At the front of a tracked robot, a free wheel turns the track round. All distances are from the track's middle plane. The links have rails 17 to 19 mm out on each side, and two rows of guide horns, 3.35 to 6.45 mm out, that stand 10 mm inward from the running face. A fixed 10 mm axle carries two 6000 bearings (10 × 26 × 8 mm), whose inner rings are clamped between faces 22 mm out on each side, with a 28 mm sleeve between them. Behind the wheel, track skids reach in to a radius of 39.2 mm. The load reaches 400 N in reverse, at about 190 rpm, with grit and wet grass in the track. 200 a year.

The track needs support under its rails and guidance between its horns, and dirt needs a way out. Three thin discs on a core do that with less metal than a full drum. The piece is turned from 6061-T6 bar.

The discs are 76 mm across, 1.2 mm inside the skids, and 5 mm wide. The outer two lie 17 to 22 mm from the middle and carry the rails. The third runs between the horns with 0.85 mm on each side and keeps the track from walking off.

The core is 32 mm across. The horns reach in to a radius of 28 mm, so 12 mm stays free below them. Each face has a seat for a 26 mm bearing, 8 mm deep, with a light press, since the load turns relative to the outer rings. That leaves 3 mm of wall in the core. The shoulders lie 28 mm apart, the same as the sleeve's length, and are held to 0.03 mm.

CAD program (CadQuery, mm):

```python
"""Idler. One face lies at z = 0, so the track's middle plane is at z = 22."""

import cadquery as cq

BEARINGS = {"608": (8, 22, 7), "688": (8, 16, 5), "6000": (10, 26, 8), "6804": (20, 32, 7)}  # bore, outside, width; greased, with rubber seals
DRUM_D, DRUM_W, DRUM_DISC = 76, 44, 5
IDLER_CORE_D = 32
SEAT_PRESS = 0.015


def seats(bearing, width):
    """The bore of a wheel with a bearing flush in each face."""
    _, outside, wide = BEARINGS[bearing]
    return [(outside - SEAT_PRESS, 0, wide, 0.3), (outside - 3, wide, width - wide, 0.2), (outside - SEAT_PRESS, width - wide, width, 0.3)]


IDLER_RIB = (DRUM_W - DRUM_DISC) / 2  # the middle disc runs between the horns
IDLER = [(DRUM_D, 0, DRUM_DISC, 0.5), (IDLER_CORE_D, DRUM_DISC, IDLER_RIB, 0), (DRUM_D, IDLER_RIB, DRUM_W - IDLER_RIB, 0.5),
         (IDLER_CORE_D, DRUM_W - IDLER_RIB, DRUM_W - DRUM_DISC, 0), (DRUM_D, DRUM_W - DRUM_DISC, DRUM_W, 0.5)]


def contour(steps, bore=False):
    """Radius and z along a stepped round face, with its proud corners chamfered."""
    sense, points = -1 if bore else 1, []
    for k, (d, start, end, edge) in enumerate(steps):
        first, last = (edge and (not 0 <= j < len(steps) or sense * (d - steps[j][0]) > 2 * edge) for j in (k - 1, k + 1))
        points += [(d / 2 - sense * edge, start), (d / 2, start + edge)] if first else [(d / 2, start)]
        points += [(d / 2, end - edge), (d / 2 - sense * edge, end)] if last else [(d / 2, end)]
    return points


idler = (
    cq.Workplane("XZ")
    .polyline(contour(IDLER) + contour(seats("6000", DRUM_W), bore=True)[::-1])
    .close()
    .revolve(360, (0, 0), (0, 1))
)

result = idler
```
